Design the front half of a tilting camera's housing. Origin on the tilt axis, which is x; forward is −y; mm.

The back half meets it at y 0 with a rim of 33 x 28 and 5 mm corners, and has screw holes for 1.7 screws at (x, z) (−11, −8) and (11, 8.3). Fixed pivots 7 across come in along x from both sides, between fork faces at x ±19.

Inside lies a servo, y ±4.1 and z −11.9 to 4.1. Its case runs from x −6 to 10 and its output points to +x. It must not shift when a pivot is pushed on to that output, or under its 0.04 N m. The sensor's board is 14 square, centred on x 0 and z 0, from y −6.5 to −5.5. Its lens holder is 9 square and ends at y −9.5; the lens, 8.4 across, ends at y −15. It must look straight ahead without adjustment. A bezel of 26.4 x 15.4 frames it.

The camera tilts from level to 90° down, with 16.8 free above the axis. 50,000 a year.

Splitting the housing through the tilt axis lets one core form the inside and both half bearings, with no side cores. It is an ABS shell with 1.6 mm walls and its face at y −15; the face is 2.4 mm thick, which leaves 1.4 mm under the bezel. The bearings are 7.2 mm in bore and end 0.3 mm short of the fork.

Aiming comes from the moulding. A square seat of 9.1 mm takes the lens holder, so the sensor can neither turn nor lean, and a flared mouth guides it in.

The servo lies in a nest of drafted ribs with 0.08 mm of play on each side at their mouths. One rib runs sideways from a screw boss to the nest and backs the servo while the pivot is pushed on.

The two bosses take the back half's screws. The face has a recess 1 mm deep for the bezel. A slot of 3.6 x 7 mm beside the lens vents the housing.

The model, in build123d:

```python
"""Camera front."""

import math
from types import SimpleNamespace
from build123d import *

ARM_WALL = 1.6
DRAFT = 1
SLOPE = math.tan(math.radians(DRAFT))
GAP = 0.3  # between mouldings that move past each other
SMALL = SimpleNamespace(d=1.7, length=5, head=3.2, high=1.4, pilot=1.3, clear=2.0, boss=4.0, well=4.0)  # thread-forming screw
CAMERA_SIZE = (33, 28, 5)
CAMERA_FRONT = -15
BEZEL_SIZE = (26.4, 15.4, 4.5)
LENS_BARREL_D, FACE_SLOT_AT, FACE_SLOT_SIZE = 8.4, (-8, 0), (3.6, 7, 1)
TRUNNION_D, JOURNAL_D = 14, 7
FORK_X = 19
CAMERA_SCREWS = [(-11, -8), (11, 8.3)]  # (x, z)
SERVO_SIZE = (18.5, 8.2, 16)
SERVO_END = 12.5
SERVO_SHOULDER, SERVO_RIBS = SERVO_END - 2.5, (-4, 8.5)
HOLDER_SIZE = 9
HOLDER_FACE = -9.5


def spot(axis, u, v, w):
    """A point at (u, v) in the plane square to the axis, at w along it."""
    return Vector({"z": (u, v, w), "y": (u, w, v), "x": (w, u, v)}[axis])


def oblong(width, height, r=0, at=(0, 0)):
    return [(at[0] + i * width / 2, at[1] + j * height / 2, r) for i, j in ((1, -1), (1, 1), (-1, 1), (-1, -1))]


def span(u0, u1, v0, v1, r=0):
    return oblong(u1 - u0, v1 - v0, r, ((u0 + u1) / 2, (v0 + v1) / 2))


def polar(r, angle, at=(0, 0)):
    return at[0] + r * math.cos(math.radians(angle)), at[1] + r * math.sin(math.radians(angle))


def outline(corners, place, grow=0):
    """A closed wire through corners (u, v) or (u, v, radius), moved outward by grow; place(u, v) puts it in space."""
    points = [Vector(c[0], c[1]) for c in corners]
    hand = math.copysign(1, sum(a.cross(b).Z for a, b in zip(points, points[1:] + points[:1])))
    edges, ends = [], []
    for k, (corner, p) in enumerate(zip(corners, points)):
        into, out = (p - points[k - 1]).normalized(), (points[(k + 1) % len(points)] - p).normalized()
        turn = math.atan2(into.cross(out).Z, into.dot(out))
        p += (into + out).cross(Vector(0, 0, hand)) * (grow / (1 + into.dot(out)))
        r = max(corner[2] + grow * math.copysign(1, turn * hand), 0.2) if len(corner) > 2 and corner[2] else 0
        lead = r * math.tan(abs(turn) / 2)
        middle = p + (out - into).normalized() * (r / math.cos(turn / 2) - r) if r else p
        ends.append([place(q.X, q.Y) for q in (p - into * lead, middle, p + out * lead)])
    for (start, middle, end), (following, *_) in zip(ends, ends[1:] + ends[:1]):
        if (end - start).length > 1e-5:
            edges.append(Edge.make_three_point_arc(start, middle, end))
        if (following - end).length > 1e-5:
            edges.append(Edge.make_line(end, following))
    return Wire(edges)


def section(corners, w, axis="z", grow=0):
    return outline(corners, lambda u, v: spot(axis, u, v, w), grow)


def lofted(sections, ruled=True):
    """A solid through sections."""
    return Part([Solid.make_loft(sections, ruled)])


def prism(corners, start, end, axis="z", draft=DRAFT, grow=0):
    """An outline drawn from start to end along an axis. It has its size at start and narrows by the draft."""
    first, loss = section(corners, start, axis, grow), abs(end - start) * math.tan(math.radians(draft))
    return lofted([first, section(corners, end, axis, grow - loss)]) if draft else Part([Solid.extrude(Face(first), spot(axis, 0, 0, end - start))])


def post(d, start, end, axis="z", draft=DRAFT):
    """A round boss or core pin from start to end along an axis. It is d across at start and narrows by the draft."""
    length, plane = abs(end - start), Plane(spot(axis, 0, 0, start), z_dir=spot(axis, 0, 0, end - start))
    return Part([Solid.make_cone(d / 2, d / 2 - length * math.tan(math.radians(draft)), length, plane) if draft else Solid.make_cylinder(d / 2, length, plane)])


def block(x=(-200, 200), y=(-200, 200), z=(-200, 200)):
    """A box between two limits on each axis; one left out reaches past the whole body."""
    return Part([Solid.make_box(x[1] - x[0], y[1] - y[0], z[1] - z[0], Plane((x[0], y[0], z[0])))])


def turned(profile, start=0, angle=360):
    """A profile of (radius, z) revolved about z."""
    return Part([Solid.revolve(Face(outline(profile, lambda r, z: Vector(*polar(r, start), z))), angle, Axis.Z)])


def feature(shape):
    """The same shape as a feature of the part being built, like Box or Cylinder: it takes a mode and follows Locations."""
    return lambda *sizes, mode=Mode.ADD, **named: BasePartObject(shape(*sizes, **named), mode=mode)


Lofted, Prism, Post, Block, Turned = map(feature, (lofted, prism, post, block, turned))


def pilot(screw, mouth, way, depth, axis="z"):
    """The cored hole for a thread-forming screw, with its lead-in; it runs from the mouth the given way."""
    return post(screw.pilot + 0.04, mouth, mouth + way * depth, axis, 0.6) + post(screw.pilot + 0.5, mouth, mouth + way * 0.4, axis, 35)


def pair(part):
    """A feature of the left side, and its twin on the right."""
    return [part, part.mirror(Plane.YZ)]


CUT, KEEP = Mode.SUBTRACT, Mode.INTERSECT


def camera_half(end, inset=0):
    """One half of the housing, from the split at y = 0 to its chamfered end."""
    way = math.copysign(1, end)
    rows = ((-way * inset, -inset * SLOPE), (end - way * (3.5 + inset * 0.4), abs(end) * SLOPE),
            (end - way * (0.6 + inset * 0.9), 1.6), (end - way * inset * (1.5 if end < 0 else 1), 2.5))
    return lofted([section(oblong(*CAMERA_SIZE), y, "y", -inset - less) for y, less in rows])


def servo_nest(end):
    """Ribs from the split to one end of the housing; those of both halves together hold the servo on all six sides."""
    (length, thick, high), way = SERVO_SIZE, math.copysign(1, end)
    tail, top, wall = SERVO_END - length, thick / 2, end - way * 1.5
    with BuildPart() as nest:
        for x in SERVO_RIBS:
            beside_sensor = way < 0 and abs(x) < 8
            Prism(span(x - 0.5, x + 0.5, -13.2, -7.8 if beside_sensor else top + 1.2), 0, wall, "y", -0.6)
        x, z = CAMERA_SCREWS[0]
        Prism(span(x + 1, SERVO_RIBS[0], z - 1.2, z), 0, wall, "y", -0.6)  # backs the servo while a pivot is pushed on to its output
        if way > 0:
            Prism(span(tail - 4, SERVO_RIBS[0], -0.6, 0.6), 0, wall, "y", -0.6)
        Prism(span(SERVO_RIBS[1], SERVO_END - 0.5, -10.6, -9.4), 0, wall, "y", -0.6)
        room = span(tail - 0.08, SERVO_SHOULDER + 0.08, top - high - 0.08, top + 0.08)
        Prism(room, -way * 0.1, way * thick / 2, "y", 0.6, mode=CUT)
        Prism(room, -way * 0.1, way * 0.5, "y", 40, grow=0.45, mode=CUT)
        add(camera_half(end, ARM_WALL / 2), mode=KEEP)
    return nest.part


face = CAMERA_FRONT
with BuildPart() as shell:
    add(camera_half(face))
    add(camera_half(face, ARM_WALL), mode=CUT)
    add(pair(post(TRUNNION_D, CAMERA_SIZE[0] / 2 - 1, FORK_X - GAP, "x", 0) & block(y=(-20, 0))))
    Post(JOURNAL_D + 0.2, -30, 30, "x", 0, mode=CUT)
    add(servo_nest(face))
    with Locations(*[(x, 0, z) for x, z in CAMERA_SCREWS]):
        Post(SMALL.boss - 0.2, 0, face + 1.5, "y", -0.6)
        add(pilot(SMALL, 0, -1, 7, "y"), mode=CUT)
    mouth, holder = HOLDER_FACE + 2.4, oblong(HOLDER_SIZE + 0.1, HOLDER_SIZE + 0.1)  # a square seat aims and levels the sensor
    Prism(holder, mouth, face + 1.5, "y", -0.6, grow=1.2)
    Prism(holder, HOLDER_FACE, mouth + 0.1, "y", -0.6, mode=CUT)
    Prism(holder, mouth + 0.1, mouth - 0.4, "y", 40, grow=0.35, mode=CUT)
    Prism(oblong(*BEZEL_SIZE), face - 1, face + 1, "y", 0, grow=0.05, mode=CUT)
    Post(LENS_BARREL_D + 0.1, face, HOLDER_FACE + 1, "y", -0.6, mode=CUT)
    Prism(oblong(*FACE_SLOT_SIZE, FACE_SLOT_AT), face, face + 3, "y", 0, mode=CUT)  # the slot beside the lens vents the housing

result = shell.part
```
